Two identical cast covers close the sides of a robot's forearm over its wrist drive and cables. Each needs a gasket against hosed water and coolant.

Measure on the machined land, x along the forearm from the elbow axis, and z across it from the forearm's centreline, which runs 40 mm above that axis. The cover's rim is the taut line round a 47 radius at x 430 and a 36 radius at x 232. The larger of the two pockets beneath has a 40.5 radius at x 430 and a 30 radius at x 246; the other lies within that line.

Seven M3 screws hold each cover: (280, ±35.3), (358, ±39.6), (432, ±43.5) and (204, 0). The covers are stiff, and come off for service. That makes 800 gaskets a year, and fitters should not have to tell left from right.

Everything here is symmetrical about the forearm's centreline, so a single gasket serves both sides and either face up. Its opening follows the larger pocket, and on the other side it simply leaves a little more land bare.

The material is 1 mm nitrile sheet, which stands coolant. Stiff covers on machined lands squeeze it evenly, to 0.8 mm.

The band is 47.2 − 40.5 = 6.7 mm wide round the wrist. That is just enough for the 3.4 mm screw holes, with 1.3 mm of rubber left on the pocket's side. It widens to 20 mm at the rear, where the single end screw sits.

The outline stands 0.2 mm outside the cover's rim, so the rim bears on rubber all the way to its edge. The flat shape is cut in one stroke, holes included.

CAD program (build123d, mm):

```python
"""Forearm gasket, drawn flat: x from the elbow axis, y across the forearm (the brief's z), thickness along z."""

import math
from functools import cache
from build123d import *

FOREARM_LENGTH = 430
GASKET = 1
CLEAR = {3: 3.4, 4: 4.5, 5: 5.5, 6: 6.6, 8: 9}
TAKE_UP = 1.5  # each motor with a belt slides so far either way
FORE_COVER = [(FOREARM_LENGTH, 0, 47), (232, 0, 36)]
FORE_POCKET = [(FOREARM_LENGTH, 0, 40.5), (246, 0, 30)]
FORE_SCREWS = [(x, s * z) for x, z in ((280, 35.3), (358, 39.6), (432, 43.5)) for s in (-1, 1)] + [(204, 0)]


def outline(circles, inset=0):
    """The taut line round circles (x, y, r), counter-clockwise; a negative r is a hollow."""
    circles = [(Vector(x, y), r - inset) for x, y, r in circles]
    if len(circles) == 1:
        return Wire([Edge.make_circle(circles[0][1], Plane(circles[0][0]))])
    runs = []
    for (a, ra), (b, rb) in zip(circles, circles[1:] + circles[:1]):
        way = math.atan2((b - a).Y, (b - a).X) + math.asin((ra - rb) / (b - a).length)
        out = Vector(math.sin(way), -math.cos(way))
        runs.append((a + out * ra, b + out * rb, Vector(math.cos(way), math.sin(way))))
    edges = []
    for (p, q, way), (then, _, _) in zip(runs, runs[1:] + runs[:1]):
        edges += [Edge.make_line(p, q), Edge.make_tangent_arc(q, way, then)]
    return Wire(edges)


def plate(face, thickness, *holes, slots=None):
    """A flat piece with groups of holes (diameter, spots) and slots (width, spots, direction) for tensioning a belt."""
    with BuildPart() as flat:
        with BuildSketch():
            add(face)
            for d, spots in holes:
                with Locations(*spots):
                    Circle(d / 2, mode=Mode.SUBTRACT)
            if slots:
                with Locations(*slots[1]):
                    SlotCenterToCenter(2 * TAKE_UP, slots[0], rotation=slots[2], mode=Mode.SUBTRACT)
        extrude(amount=thickness)
    return flat.part


def shape(circles, inset=0):
    return Face(outline(circles, inset))


@cache
def make_forearm_gasket():
    return plate(shape(FORE_COVER, -0.2) - shape(FORE_POCKET), GASKET, (CLEAR[3], FORE_SCREWS))


result = make_forearm_gasket()
```
